This is the long middle of a robot's upper arm, between two metal end fittings. The fittings' stop faces are 326.5 mm apart. From each face a round lap, 134.7 mm across and 25 mm long, reaches inward and must be joined to this part with no fastener showing, and outside the faces both fittings are 138 mm across, to be met flush. The arm bends and twists with up to 459 N m. A cable bundle with plugs 22 mm wide passes through. The surface is visible, and people touch it. The arm's weight loads its own motors, so every gram here counts. We make 1,000 a year.

Stiffness at low weight calls for a thin tube as wide as the fittings allow. I take drawn 6061-T6 tube, 138 mm across with a 2 mm wall, and saw it to length. It weighs about 0.72 kg. 138 mm is no usual stock size, so a mill draws it to order, about 330 m a year, and may charge once for a die.

No fastener may show, so the laps are bonded with epoxy. A drawn bore strays too much for an even glue gap. Both ends are therefore bored to 135 mm for 27 mm, slightly deeper than the laps, which leaves 0.15 mm for adhesive all round. The bore then tapers back over 2 mm, so the wall has no sharp step. Faced ends set the length to 326.5 mm, and a 0.5 mm chamfer leads the laps in.

Bare aluminium smudges and scratches under hands, so the tube is satin anodised after boring. The bored ends are masked, then roughened and degreased for the glue.

The wall is thinnest at the bored ends, 1.5 mm. There 459 N m gives 459,000 / (π × 68.25² × 1.5) = 21 MPa, far below yield. The same moment shears the glue by about 1.3 MPa.

CAD program (build123d, mm):

```python
"""Upper tube."""

import math
from dataclasses import dataclass
from functools import cache
from build123d import *

UPPER_ARM = 608  # shoulder axis to elbow axis
SKIRT_WALL = 11
SPIGOT_WALL = 6
LEAD = 0.5  # lead-in chamfer
BAND_W = 27
RUN_GAP = 0.5
CAP_LAP = 2.5
NOTCH_DEPTH = 13
EFFICIENCY = 0.75  # of the gears
FLOOR_T = 12.5
CAN_WALL = 5.5
CAN_PILOT = 2
BEARING_W = 7
REAR_T = 4
REAR_LIP = 2.4
SHIM_T = 0.6
END_PLAY = 0.03
WINDING_RIM = 2
SHAFT_WALL = 6
TUBE_FLANGE = (9, 3)
BRAKE_H = 18
ENCODER_HUB = 8
READ_GAP = 0.5
READER_L = 10
READER_H = 8
TRACK_PITCH = 11
PLATE_T = 4
PLATE_HUB = 2
PLATE_LIP = (0.9, 1.2)
BOARD_T = 1.6
SPACER = (3.2, 7, 0.5)
WIDE_GROMMET = (7.5, 5.5)
BOARD_SCREW_ANGLE, SOCKET_BESIDE = 45, 12  # the brake's and both control sockets stand this far beside a board screw
WIDE_PHASE_PLUG = (39.6, 7.4, 9.9, 17)  # Micro-Fit 3.0, 2 x 12 ways
PHASE_PLUG = (30.6, 7.4, 9.9, 17)  # Micro-Fit 3.0, 2 x 9 ways
HEAVY_PLUG = (21.6, 7.4, 9.9, 17)  # Micro-Fit 3.0, 2 x 6 ways
FEED_PLUG = (9.6, 7.4, 9.9, 17)  # Micro-Fit 3.0, 2 x 2 ways
WIRE_D = 1.6
ARM_JOINT, ARM_STOP = 68, 1.5  # the tube butts on a stop face of each fitting: 68 from the outer end of one, BAND_W + 1.5 from that of the other
ARM_WALL = 2
ARM_END_WALL, ARM_END_L, ARM_RUN_OUT = 1.5, 27, 2  # the ends are bored 1 over the drawn bore, which strays by 0.7


@dataclass(eq=False)
class Module:
    """One size of joint. z runs along its axis from the housing's output face to the cap; the side port points along x."""

    name: str
    r: float  # barrel and port
    port_z: float
    port_x: float
    seam_z: float  # the slanted cap seam, on the axis
    top: float
    cap_edge: float
    cap_draft: float
    cap_screw_r: float
    cap_angles: tuple
    radial_n: int
    wall: float
    port_wall: float
    window_r: float  # 0: the port is open
    gear_size: int
    ratio: int
    gear_d: float
    gear_l: float
    race_w: float
    brim_t: float
    spline_d: float
    cam_w: float
    out_pcd: float
    spline_pcd: float
    gear_m: int
    screw_l: tuple  # output and ledge screws, spline screws, cam screws
    web_t: float
    flange_t: float
    flange_r: float
    ledge_t: float
    ledge_r: float
    ledge_n: int
    stator_d: float
    stator_bore: float
    stack: float
    winding: float
    winding_room: float  # from the winding to the can's rim
    rotor_bore: float
    front_bearing: tuple  # number, bore, outside, width
    rear_bearing: tuple
    tube_bearing: tuple
    input_seal_d: float
    inner_seal_d: float
    brake_d: float
    post_l: float  # standoffs of the encoder plate
    bridge_screw: str  # button heads where the bridge ends close under the cap's recesses
    lead_d: float
    lead_grommet: tuple
    motor_plug: tuple
    motor_socket_in: float  # from the board's edge
    port_plug: tuple
    tube_plug: tuple
    board_hole_d: float  # lets the board come off over the tube's plugs
    gear_torque: tuple  # the mean load and the repeated peak that the gear may carry
    motor_torque: float  # all day
    brake_torque: float
    speed: float
    amps: float  # rms, at the gear's repeated peak
    grams: tuple  # gear unit, motor, brake

    def __post_init__(self):
        self.skirt_r = self.r - SKIRT_WALL
        self.bore_r = self.skirt_r - SPIGOT_WALL
        self.cup_r = self.gear_size * 1.27  # the size is the pitch circle in tenths of an inch
        self.race_r = self.spline_d / 2 + 2
        self.gear_z = RUN_GAP + self.web_t
        self.race_z = self.gear_z + self.race_w
        self.can_z = self.gear_z + self.gear_l
        self.cam_z = self.can_z - 1 - self.cam_w
        self.ledge_z = self.can_z + self.flange_t
        self.floor_z = self.can_z + FLOOR_T
        self.split_z = self.floor_z - CAN_PILOT  # where the can stands on the front flange
        self.stack_z = self.floor_z + 1.5 + self.winding
        self.rear_z = self.stack_z + self.stack + self.winding + self.winding_room
        self.brake_z = self.rear_z + REAR_T
        self.shim_z = self.brake_z - REAR_LIP - END_PLAY - SHIM_T
        self.hub_z = self.brake_z + BRAKE_H + 0.5
        self.shaft_z = (self.can_z - 3, self.hub_z + ENCODER_HUB - 1)
        self.plate_z = self.brake_z + self.post_l
        self.track_z = self.plate_z - READER_H - READ_GAP
        self.board_z = self.plate_z + PLATE_T + SPACER[2]
        self.socket_z = self.board_z + BOARD_T
        self.can_r = self.stator_d / 2 + CAN_WALL
        self.can_bore_r = self.stator_d / 2 - WINDING_RIM + 0.5
        self.can_screw_l = 5 * math.ceil((self.brake_z - self.split_z + 5) / 5)
        self.pilot_r = self.can_r + 0.5
        self.post_r = self.can_r - CAN_WALL / 2
        self.board_r = self.can_r + 2
        self.way_r = (self.board_r + self.r - self.wall) / 2 - 0.5  # cables pass between cartridge and wall
        self.lead_r = (self.brake_d + self.stator_d) / 4
        self.shaft_r = self.front_bearing[1] / 2
        self.hollow_r = self.shaft_r - SHAFT_WALL
        self.brake_seat_r = self.rear_bearing[1] / 2 - 0.5
        self.flats = 2 * self.brake_seat_r - 2
        self.encoder_seat_r = self.brake_seat_r - 1.5
        self.tube_d = self.tube_bearing[1]
        self.tube_end = self.plate_z + PLATE_T - PLATE_LIP[1]
        self.output_track_r = self.tube_bearing[2] / 2 + PLATE_HUB + 0.5 + READER_L / 2
        self.motor_track_r = self.output_track_r + TRACK_PITCH
        self.brim_ring_r = self.gear_d / 2 - 2 * self.gear_m  # O-rings, both inside their circles of screws
        self.brim_r = self.brim_ring_r - 1.5
        self.spline_ring_r = math.ceil(self.cup_r) + 1.5
        self.tube_z = self.gear_z - 6  # where the cable tube's flange lies on the output flange
        self.mouth_z = self.tube_z - TUBE_FLANGE[1]
        self.notch_z = self.top - NOTCH_DEPTH
        self.rim_z = self.seam_z + CAP_LAP
        self.plate_hole_r = self.tube_bearing[2] / 2 - PLATE_LIP[0]
        self.side_angle = BOARD_SCREW_ANGLE - math.degrees(math.asin(SOCKET_BESIDE / self.post_r))
        self.rated = min(self.gear_torque[0], round(self.motor_torque * self.ratio * EFFICIENCY))


SHOULDER = Module(
    "Shoulder", r=84, port_z=89, port_x=99, seam_z=148, top=196, cap_edge=11, cap_draft=1, cap_screw_r=72, cap_angles=(45, 135, 225, 315), radial_n=16,
    wall=3.5, port_wall=4.5, window_r=42, gear_size=32, ratio=120, gear_d=142, gear_l=42, race_w=26, brim_t=3.5, spline_d=110, cam_w=13, out_pcd=132, spline_pcd=100, gear_m=5, screw_l=(16, 30, 16),
    web_t=10, flange_t=7, flange_r=75, ledge_t=7, ledge_r=70, ledge_n=12,
    stator_d=115, stator_bore=80, stack=25, winding=6.5, winding_room=4, rotor_bore=58, front_bearing=(6810, 50, 65, BEARING_W), rear_bearing=(6809, 45, 58, BEARING_W), tube_bearing=(6707, 35, 44, 5),
    input_seal_d=58, inner_seal_d=52, brake_d=96, post_l=40, bridge_screw="Cap", lead_d=WIRE_D, lead_grommet=WIDE_GROMMET, motor_plug=WIDE_PHASE_PLUG, motor_socket_in=11, port_plug=HEAVY_PLUG, tube_plug=HEAVY_PLUG, board_hole_d=24,
    gear_torque=(281, 459), motor_torque=4.3, brake_torque=6, speed=120, amps=25, grams=(2600, 1290, 520))
ELBOW = Module(
    "Elbow", r=69, port_z=74, port_x=86, seam_z=124, top=173, cap_edge=11, cap_draft=1, cap_screw_r=60, cap_angles=(45, 135, 225, 315), radial_n=12,
    wall=3.5, port_wall=4, window_r=34, gear_size=25, ratio=120, gear_d=110, gear_l=34, race_w=21, brim_t=3, spline_d=85, cam_w=11, out_pcd=102, spline_pcd=77, gear_m=4, screw_l=(12, 25, 16),
    web_t=8, flange_t=5, flange_r=61.5, ledge_t=6, ledge_r=57.5, ledge_n=12,
    stator_d=94, stator_bore=65, stack=16, winding=5.5, winding_room=3, rotor_bore=47, front_bearing=(6808, 40, 52, BEARING_W), rear_bearing=(6807, 35, 47, BEARING_W), tube_bearing=(6705, 25, 32, 4),
    input_seal_d=47, inner_seal_d=42, brake_d=76, post_l=38, bridge_screw="Button", lead_d=WIRE_D, lead_grommet=WIDE_GROMMET, motor_plug=PHASE_PLUG, motor_socket_in=10, port_plug=HEAVY_PLUG, tube_plug=FEED_PLUG, board_hole_d=16,
    gear_torque=(140, 217), motor_torque=1.7, brake_torque=3, speed=150, amps=15, grams=(1240, 650, 330))
UPPER_TUBE = (SHOULDER, ELBOW, UPPER_ARM - SHOULDER.port_x - ELBOW.port_x)


def outline(corners):
    """Corners (r, z), (r, z, chamfer) or (r, z, 0, radius) of a closed section, as points (r, z, middle of the arc that leads there)."""
    points = []
    for k, (r, z, *edge) in enumerate(corners):
        here = Vector(r, z)
        back, on = ((Vector(*corners[i % len(corners)][:2]) - here).normalized() for i in (k - 1, k + 1))
        if len(edge) == 2:
            half = math.radians(back.get_angle(on)) / 2
            reach, middle = edge[1] / math.tan(half), here + (back + on).normalized() * edge[1] * (1 / math.sin(half) - 1)
            points += [(here + back * reach, None), (here + on * reach, (middle.X, middle.Y))]
        else:
            points += [(here + way * edge[0], None) for way in (back, on)] if edge else [(here, None)]
    return [(p.X, p.Y, middle) for p, middle in points]


def section(corners):
    """The half section of a round piece, in the plane XZ."""
    points = outline(corners)
    with BuildSketch(Plane.XZ) as sketch:
        with BuildLine():
            for (*a, _), (*b, middle) in zip(points, points[1:] + points[:1]):
                ThreePointArc(tuple(a), middle, tuple(b)) if middle else Line(tuple(a), tuple(b))
        make_face()
    return sketch.sketch


def tube_length(length):
    return length - ARM_JOINT - BAND_W - ARM_STOP


def arm_tube_corners(slim, length):
    """Both ends are faced, bored and chamfered for their laps."""
    bored, end = slim.r - ARM_END_WALL, tube_length(length)
    near = [(slim.r - ARM_WALL, ARM_END_L + ARM_RUN_OUT), (bored, ARM_END_L), (bored, 0, LEAD), (slim.r, 0)]
    return [*near, *((r, end - z, *edge) for r, z, *edge in near[::-1])]


@cache
def make_arm_tube(slim, length):
    with BuildPart() as tube:
        revolve(section(arm_tube_corners(slim, length)), Axis.Z)
    return tube.part


result = make_arm_tube(*UPPER_TUBE[1:])
```
